- Holds the free end of a small motor against a toy's gearbox. The other end is already centred and kept from turning.
- The motor is 20.1 mm across, 15.1 over its two flats, 25 long and weighs 17 g. It stands on a flat plate, the datum.
- Two posts stand beside it, 14 mm from its axis on the round sides. Their tips are 20.5 mm above the plate, with pilots for 2.6 × 8 tapping screws; the heads are 4.9 across.
- On the free end: a bearing boss, 6.1 across and 1.5 high, and two terminals 6.6 mm from the axis, towards the posts. These are 2 wide, 0.4 thick and 3 high, and leads are soldered to them.
- It must hold when the toy falls from 0.9 m, and come off for repair.
- 100,000 a year.

The posts end 4.5 mm below the motor's end, and that difference sets the shape: a cup 4.5 mm deep with an ear on each side. When the ears lie on the posts, the cup's floor just meets the motor and stops it from sliding in a fall.

The pocket has the motor's outline with 0.2 mm of room all round, so its flats also help against turning. It narrows by one degree toward the floor, for the mould and for a snug end.

Injection moulded ABS is enough for 17 g. Ears and floor are 1.5 mm thick. The cup's wall is only 1.1 mm, because the screw heads stand close beside it: 14 - 2.45 - 11.35 leaves 0.2 mm.

One opening in the floor, a round with a slot across it, lets the bearing boss and both terminals through. The slot leaves 1 mm round each terminal, so the leads can stay on when the two screws are undone and the cap is lifted.

The model, in FreeCAD:

```python
"""Motor cap. Its z runs along the motor, from the posts. Its pocket takes an end bell that is flush with the can."""

import math

import FreeCAD as App
import Part
from FreeCAD import Vector

CASE_WALL = 1.5
RIB = 1.1
PLAY = 0.25
CLEAR_D = 2.9
CASE_X = 12.5
MOTOR_POST, MOTOR_CAP_X = 14, 33
MOTOR_D = 20.1
MOTOR_FLATS = 15.1
MOTOR_L = 25
MOTOR_BOSS = (6.1, 1.6)
MOTOR_TABS = (6.6, 3)


def motor_outline(more, height, taper=1):
    """The seat of a 130 can motor: 20.1 across, 15.1 over its flats."""
    inset = height * math.tan(math.radians(taper))
    radius = MOTOR_D / 2 + more
    flat = MOTOR_FLATS / 2 + more
    round_part = Part.makeCone(radius, radius - inset, height)
    # the seam goes to the side that the flats cut away
    round_part.rotate(Vector(0, 0, 0), Vector(0, 0, 1), 90)
    section = Part.makePolygon([
        Vector(-MOTOR_D, -flat, 0),
        Vector(-MOTOR_D, flat, 0),
        Vector(-MOTOR_D, flat - inset, height),
        Vector(-MOTOR_D, -flat + inset, height),
        Vector(-MOTOR_D, -flat, 0),
    ])
    flats = Part.Face(section).extrude(Vector(2 * MOTOR_D, 0, 0))
    return round_part.common(flats)


deep = CASE_X + MOTOR_L - MOTOR_CAP_X

r = 6.4 / 2
slot = Part.Wire([
    Part.LineSegment(Vector(-MOTOR_POST, -r, 0), Vector(MOTOR_POST, -r, 0)).toShape(),
    Part.Arc(Vector(MOTOR_POST, -r, 0), Vector(MOTOR_POST + r, 0, 0), Vector(MOTOR_POST, r, 0)).toShape(),
    Part.LineSegment(Vector(MOTOR_POST, r, 0), Vector(-MOTOR_POST, r, 0)).toShape(),
    Part.Arc(Vector(-MOTOR_POST, r, 0), Vector(-MOTOR_POST - r, 0, 0), Vector(-MOTOR_POST, -r, 0)).toShape(),
])
cap = Part.Face(slot).extrude(Vector(0, 0, CASE_WALL))
cap = cap.fuse(motor_outline(0.2 + RIB, deep + CASE_WALL)).removeSplitter()
cap = cap.cut(motor_outline(0.2, deep))

# the rear bearing and the terminals come through
tabs_x = 2 * MOTOR_TABS[0] + 2.4
cap = cap.cut(Part.makeCylinder(MOTOR_BOSS[0] / 2 + PLAY, CASE_WALL, Vector(0, 0, deep)))
cap = cap.cut(Part.makeBox(tabs_x, 4, CASE_WALL, Vector(-tabs_x / 2, -2, deep)))

for x in (-MOTOR_POST, MOTOR_POST):
    cap = cap.cut(Part.makeCylinder(CLEAR_D / 2, CASE_WALL, Vector(x, 0, 0)))

result = cap.removeSplitter()
Part.show(result)
```
